When a rectifier module is pushed into a live 48 V shelf, at about 0.5 m/s, this contact must charge the 31 µF across its output plug through 2.3 ohms before the power pins touch, or they would spark. Seen from the case's rear face, the power pins' tips lie at 9 mm, the plug's mouth at 2.6 mm and the floor of its plastic housing at 20 to 23 mm; the socket takes a 1.6 mm pin 6 mm above the board, and the board, 2 mm thick, has a 1.9 mm hole for it at 26 mm. The bus can stand at 57 V, and 20,000 pins are needed a year.

Timing sets the reach of this pin. Its tip lies at 5.5 mm, 3.5 mm ahead of the power pins, which at 0.5 m/s gives 7 ms. The capacitors charge with a time constant of 2.3 x 31 µF = 0.07 ms, so they are full long before the power pins touch. The tip still lies 2.9 mm inside the mouth, where the housing guards it from knocks.

The current peaks at 57 / 2.3 = 25 A, but only for a fraction of a millisecond, so 2.0 mm² of brass is ample. One piece of 1.6 mm wire, bent once, serves as both contact and solder leg, without a joint between them. The bend has an inside radius of 1.1 mm.

The leg passes the board by 1.5 mm for soldering. A 0.4 mm chamfer leads the tip into the socket, and gold plating keeps the contact free of tarnish.

The part in FreeCAD (millimetres):

```python
"""Precharge pin."""

import FreeCAD as App
import Part
from FreeCAD import Vector

BOARD_T = 2.0
LEAD_OUT = 1.5
LEAD_L = BOARD_T + LEAD_OUT
WIRE_BEND = 1.2  # radius of a bent contact or lead, in diameters
PRECHARGE_PIN = dict(d=1.6, tip=5.5, leg=26, high=6, nose=0.4)  # 2.3 Ohm x 31 uF is 0.07 ms; at 0.5 m/s it leads the power pins by 7 ms


def angled_pin(d, tip, leg, high, nose):
    """A wire contact that points to the rear and is bent down into the board."""
    X = Vector(1, 0, 0)
    r = WIRE_BEND * d
    start = Vector(leg - r, 0, high)

    point = Part.makeCone(d / 2 - nose, d / 2, nose, Vector(tip, 0, high), X)
    shank = Part.makeCylinder(d / 2, leg - r - tip - nose, Vector(tip + nose, 0, high), X)
    section = Part.Face(Part.Wire(Part.makeCircle(d / 2, start, X)))
    bend = section.revolve(Vector(leg - r, 0, high - r), Vector(0, 1, 0), 90)
    lead = Part.makeCylinder(d / 2, high - r + LEAD_L, Vector(leg, 0, -LEAD_L))

    return point.multiFuse([shank, bend, lead])


result = angled_pin(**PRECHARGE_PIN)
Part.show(result)
```
